A webbing band carries the wearer's forearm, and a thin force-sensing film under the arm measures the push. The film is 18 mm across and reads truly only on a firm, flat seat, while the band beneath curves to a radius of about 40 mm. Provide that seat. A plate above, 28 mm along the arm and 48 mm round it, presses the film through a 10 mm puck at its centre with up to 120 N, and a foam frame of the plate's outline rests on the seat around the film. The part is glued to the band, lies close under the arm and should add little weight or height. It is used indoors, and 20 are needed a year.

The part fills the space between a flat and a curve, so its section follows directly: flat on top, a 40 mm radius below, with the 28 × 48 mm outline that the foam frame needs. Over 48 mm the curve drops 40 − √(40² − 24²) = 8 mm. With 1.2 mm left at the edges, the height is 9.2 mm.

Solid, it would be needlessly heavy. Two hollows run through its length, under a 2 mm top and over a 1.2 mm bottom. A 2 mm rib stays between them, right under the puck, so the film's seat does not sag where it is pressed. Even if the rib took all 120 N on the 2 × 10 mm that lie under the puck, that would be 6 MPa, and printed PA12 bears over 40 MPa.

PA12 printed from powder suits twenty a year and needs no support in the hollows. Both are open at their ends, so the loose powder can leave.

CAD program (build123d, mm):

```python
"""Band shoe. Lies in the bottom of the forearm band, and gives the film a flat seat at z = 0."""

import math
from build123d import *

PRESS_PLATE = (28, 48)
PUCK_D = 10
SHOE_WALL = (2, 1.2)
WEB = 1.5
FORE_BAND = 38
FASTENER = 2.5
SHOE_R = FORE_BAND + (WEB + FASTENER) / 2
SHOE_H = SHOE_R - math.sqrt(SHOE_R**2 - (PRESS_PLATE[1] / 2) ** 2) + SHOE_WALL[1]

top, bottom = SHOE_WALL
with BuildPart() as shoe:
    with BuildSketch(Plane.YZ):
        with Locations((0, SHOE_R - SHOE_H)):
            Circle(SHOE_R)
        Rectangle(PRESS_PLATE[1], SHOE_H, align=(Align.CENTER, Align.MAX), mode=Mode.INTERSECT)
    extrude(amount=PRESS_PLATE[0] / 2, both=True)
    with BuildSketch(Plane.YZ):  # hollow on both sides of the rib under the puck
        with Locations((0, SHOE_R - SHOE_H)):
            Circle(SHOE_R - bottom)
        with Locations((0, -top)):
            Rectangle(PRESS_PLATE[1] - PUCK_D, SHOE_H, align=(Align.CENTER, Align.MAX), mode=Mode.INTERSECT)
            Rectangle(top, SHOE_H, align=(Align.CENTER, Align.MAX), mode=Mode.SUBTRACT)
    extrude(amount=PRESS_PLATE[0] / 2, both=True, mode=Mode.SUBTRACT)

result = shoe.part
```
